Close the lower end of a drone motor's bearing column. Datum: the plane of the motor's foot, z up.

- Column: bore 47 mm, end face at z = 6, outside diameter 55 mm. Three M3 threads lie in bosses level with that face, on a radius of 29.5 mm, 120° apart.
- Bearing: outer ring 47 mm across, its lower face at z = 11. It is bonded into the bore, and must be kept up against its shoulder. With the aircraft parked, the rotor's weight presses it down with about 24 N; in flight the load is upward.
- Turning parts: a 31 mm washer and three screw heads, which reach down to z = 4 within a radius of 11 mm. They must not be touched.
- Nothing may stand below z = 0, where the motor's support begins.
- Wash water, fertiliser and dust come from below.
- 20,000 a year; removable for bearing service.

The cover has to reach nearly 5 mm up into the bore, leave a hollow for turning screws, and stay above the foot plane. That is a cup with a flange, which die casting in A380 gives in one step at 20,000 a year. A flat stamped disc could not reach the bearing.

The rim ends at z = 10.8, 0.2 mm under the outer ring. It is about 2.3 mm wide and stays outside a 41.6 mm opening, so it can touch the outer ring only. Its outside tapers from 46.6 to 46.3 mm, which clears the 47 mm bore and lets the part leave the die.

At z = 11, rim and flange would have to bear at the same time, and scatter forbids that: the bearing's width may be up to 0.12 mm under size, and the casting's step from flange to rim varies by about 0.1 mm either way. A high rim would lift the flange off the column; a low one would leave the ring unpressed. With the rim 0.2 mm lower, the gap under the ring lies between 0.1 and 0.42 mm, so that the flange always seats. The bond keeps the ring up: round a 47 mm ring 12 mm wide it covers about 1,770 mm², so 24 N loads it with less than 0.02 MPa. The rim catches the ring if the bond ever lets go, before the turning screw heads can reach the floor.

The floor lies from z = 1 to 3. That leaves 1 mm below the turning screw heads and 1 mm above the foot plane. The flange is 2.5 mm thick and seats on the column's face; three lugs carry it out to the M3 screws. The load is small, so these thicknesses follow from casting and from the room. Paint protects the metal from fertiliser.

Metal on metal doesn't seal the joint between flange and column, and wash water that creeps through it would stand in the cup under the bearing. So a bead of neutral-cure silicone sealant goes round the column's face, inside the screws, when the cover is fitted. It can be cut and renewed at bearing service.

CAD program (CadQuery, mm):

```python
"""Bearing cover. Shuts the column, and backs up the bond that holds the lower bearing's outer ring against its shoulder"""

import math
import cadquery as cq

BEARING_D = 47
BEARING_Z = (11, 31.5)
SHOULDER_BORE = 41
COLUMN_D = 55
COLUMN_Z = 6
COVER_R, COVER_ANGLES, COVER_T, COVER_Z, COVER_LUG = 29.5, (0, 120, 240), 2.5, 1, 8
COVER_PLAY = 0.2  # between rim and outer ring, so that the flange always seats
CLEAR = {2: 2.4, 3: 3.4, 4: 4.5, 5: 5.5, 6: 6.6, 8: 8.4}


def polar(radius, angle):
    return radius * math.cos(math.radians(angle)), radius * math.sin(math.radians(angle))


COVER_SCREWS = [polar(COVER_R, a) for a in COVER_ANGLES]


def turned(half_section):
    """The solid of a half section (radius, z) about the z axis."""
    return cq.Workplane("XZ").polyline(half_section).close().revolve(360, (0, 0, 0), (0, 1, 0))


def drafted(d, z0, z1, draft=1.5):
    """A boss or core pin, d across at z0, that narrows toward z1."""
    return turned([(0, z0), (d / 2, z0), (d / 2 - abs(z1 - z0) * math.tan(math.radians(draft)), z1), (0, z1)])


spigot = BEARING_D / 2 - 0.2

# the flange, fitted on a bead of silicone sealant
cover = cq.Workplane("XY", origin=(0, 0, COLUMN_Z)).circle(COLUMN_D / 2 - 0.5).extrude(-COVER_T, taper=2)
lug = (
    cq.Workplane("XY", origin=(COVER_R - COVER_LUG / 2, 0, COLUMN_Z))
    .placeSketch(cq.Sketch().rect(2 * COVER_LUG, COVER_LUG).vertices().fillet(1.5))
    .extrude(-COVER_T, taper=2)
)
for angle in COVER_ANGLES:
    cover = cover.union(lug.rotate((0, 0, 0), (0, 0, 1), angle))

cover = cover.union(
    turned([
        (0, COVER_Z),
        (spigot - 1.5, COVER_Z),
        (spigot, COLUMN_Z - COVER_T),
        (spigot, COLUMN_Z),
        (spigot - 0.15, BEARING_Z[0] - COVER_PLAY),
        (0, BEARING_Z[0] - COVER_PLAY),
    ])
)
cover = cover.cut(drafted(SHOULDER_BORE + 0.6, BEARING_Z[0], COVER_Z + 2, 3))
cover = cover.cut(cq.Workplane("XY").pushPoints(COVER_SCREWS).circle(CLEAR[3] / 2).extrude(BEARING_Z[0]))

result = cover
```
